- One of the grip pads on a vehicle's round load plate. A steel rack stands on them and must not slide when the vehicle brakes at 0.8 m/s².
- Datum: the plate's centre, with this pad's midline as 0°.
- Room: other pads end at radius 128 and begin again at 208. In this pad's own ring one stands every 36°.
- Screws that must stay reachable: 11 mm counterbores at radius 166, at ±18°.
- A removable lifting eye stands at radius 130, 0°. Its ring is 45 across and turns as it is screwed in.
- Worst load: 4 kN, if a narrow rack beam bears on this pad and the opposite one only.
- Coolant and oil drip on it. The pads together must be 5 thick.
- 80 a year.

Coolant and oil rule out natural rubber, so the pad is NBR. It is a flat shape needed 80 times a year, which is too few to pay for a mould; it is laser-cut from 5 mm sheet and glued down.

The pad is a sector from radius 138 to 198, which leaves 10 mm to the pads inside and outside it. It spans 32°. With pads every 36°, the gap at radius 166 is 11.6 mm, just enough for the 11 mm counterbores, so the table's screws come out without lifting any rubber.

A 52 mm circle round the lifting eye bites into the inner edge and gives the turning ring 3.5 mm all round. About 4,900 mm² of rubber remains. Under 4 kN that is 0.8 MPa. Braking asks for a friction of only 0.08.

The model, in CadQuery:

```python
"""Middle notched pad."""

import math
import cadquery as cq


def polar(r, angle, centre=(0, 0)):
    return (centre[0] + r * math.cos(math.radians(angle)), centre[1] + r * math.sin(math.radians(angle)))


def ring_of(r, count, start=0, centre=(0, 0)):
    return [polar(r, start + 360 * k / count, centre) for k in range(count)]


PAD_T = 5
PAD_RINGS = [(66, 128), (138, 198), (208, 268)]
PAD_ANGLE = 32
EYE_BOLTS = ring_of(130, 4)
EYE_CLEAR = 52
ring = 1
eye_angle = 0

inner, outer = PAD_RINGS[ring]
wedge = (
    cq.Workplane("XY")
    .polyline([(0, 0), polar(2 * outer, -PAD_ANGLE / 2), polar(2 * outer, PAD_ANGLE / 2)])
    .close()
    .extrude(PAD_T)
)
sector = cq.Workplane("XY").circle(outer).circle(inner).extrude(PAD_T).intersect(wedge)
if eye_angle is not None:
    eye = (
        cq.Workplane("XY")
        .pushPoints([polar(EYE_BOLTS[0][0], eye_angle)])
        .circle(EYE_CLEAR / 2)
        .extrude(PAD_T)
    )
    sector = sector.cut(eye)

result = sector
```
